- The hand grip that joins the two legs of a ball machine's pull handle.
- Datum: the tubes' top ends, z 0, midway between them.
- Legs: aluminium tubes, 16 x 13 mm inside, centres 128 mm apart, with 3.1 mm cross holes at z -11 and -23.
- Inside runs a U-shaped release wire, 4 mm thick. Its legs go down into the tubes at x ±60.3. Its crossbar lies at z 23.5 and must stop after moving down 2.1 mm.
- A cap with a push button closes the top along an arch of 208 mm radius, crown at z 36.
- The ball hopper lifts off over the grip through a slot of 158 x 25 mm.
- The loaded machine is lifted by it: 330 N.
- Sun, sweat, knocks in vans; 2,400 a year.

The wire needs a hollow part and the lift needs a stiff one, so the grip is a trough, open at the top, moulded in glass-filled nylon with 2 mm walls. At 149 x 19 mm it passes the hopper's slot.

The worst lift pulls at the middle: 165 × 64 = 10,600 N mm. The trough is 18.6 mm high there, with a section modulus of about 310 mm³, so it sees 34 MPa without help from the cap. PA6-GF30 carries that with a good reserve.

The trough's floor lies at z 19.4, exactly where the wire has made its 2.1 mm, so it is the wire's stop. The underside is arched and leaves 108 mm between the legs for a hand.

Two hollow spigots reach 32 mm into the tubes and let the wire through. Two rivets hold each. Their holes are drilled in a jig after moulding, so the mould needs no side slides.

The model, in CadQuery:

```python
"""Grip."""

from math import radians, tan
import cadquery as cq

DRAFT = 1
HANDLE_X = 64
INNER = (18, 15, 1, 2)
GRIP_W, GRIP_D, GRIP_LEG, GRIP_UNDER, GRIP_H, GRIP_ARCH, GRIP_T, GRIP_SPIGOT = 149, 19, 20, 14, 36, 208, 2, 32
GRIP_RIVETS = (11, 23)
WIRE_D = 4
WIRE_TOP = 23.5
WIRE_TRAVEL = 2.1
RIVET_HOLE = 3.1


def slope(angle):
    return tan(radians(angle))


SIDES = (-1, 1)


def across(y):
    """A workplane with x and z as its axes; its normal points forward."""
    return cq.Workplane("XZ", origin=(0, y, 0))


def taper(size, z0, z1, corner, draft=DRAFT, at=(0, 0)):
    """A block of that size at z0, which narrows by its draft on the way to z1."""
    sections = []
    for z in (z0, z1):
        less = abs(z - z0) * slope(draft)
        section = cq.Sketch().rect(size[0] - 2 * less, size[1] - 2 * less).vertices().fillet(corner - less)
        sections.append(section.moved(cq.Location((*at, z))))
    return cq.Workplane("XY").placeSketch(*sections).loft(ruled=True)


def bore_of(tube):
    return tube[0] - 2 * tube[2], tube[1] - 2 * tube[2]


def arch(top, radius=GRIP_ARCH):
    """All that lies under an arch across the grip."""
    return across(100).center(0, top - radius).circle(radius).extrude(200)


GRIP_FLOOR = WIRE_TOP - WIRE_D / 2 - WIRE_TRAVEL  # the wire's stop


def grip_body(wall):
    """The grip up to its cap: outside, or inside with a wall."""
    less = 2 * wall + 2 * GRIP_H * slope(DRAFT)
    span = HANDLE_X - GRIP_LEG / 2 + wall
    w, d = bore_of(INNER)
    corner = GRIP_UNDER + wall
    opening = (
        across(20)
        .moveTo(-span + corner * slope(2), corner)
        .lineTo(-span, -1)
        .lineTo(span, -1)
        .lineTo(span - corner * slope(2), corner)
        .threePointArc((0, GRIP_FLOOR - GRIP_T + wall), (-span + corner * slope(2), corner))
        .close()
        .extrude(40)
        .edges("|Y")
        .edges(">Z")
        .fillet(3 + wall)
    )
    body = taper((GRIP_W - less, GRIP_D - less), wall, GRIP_H + 5, 3.5 - wall, -DRAFT).cut(opening)
    for side in SIDES:
        thin = 0.8 * wall
        body = body.union(
            taper((w - 0.1 - 2 * thin, d - 0.1 - 3 * thin), wall, -GRIP_SPIGOT, 1.4 - thin / 4, 0.55, (side * HANDLE_X, 0))
        )
    return body


GRIP_RIVET_PLACES = [(side * HANDLE_X, -drop) for side in SIDES for drop in GRIP_RIVETS]

result = (
    grip_body(0)
    .intersect(arch(GRIP_H))
    .cut(grip_body(GRIP_T))
    .cut(across(20).pushPoints(GRIP_RIVET_PLACES).circle(RIVET_HOLE / 2).extrude(40))
)
```
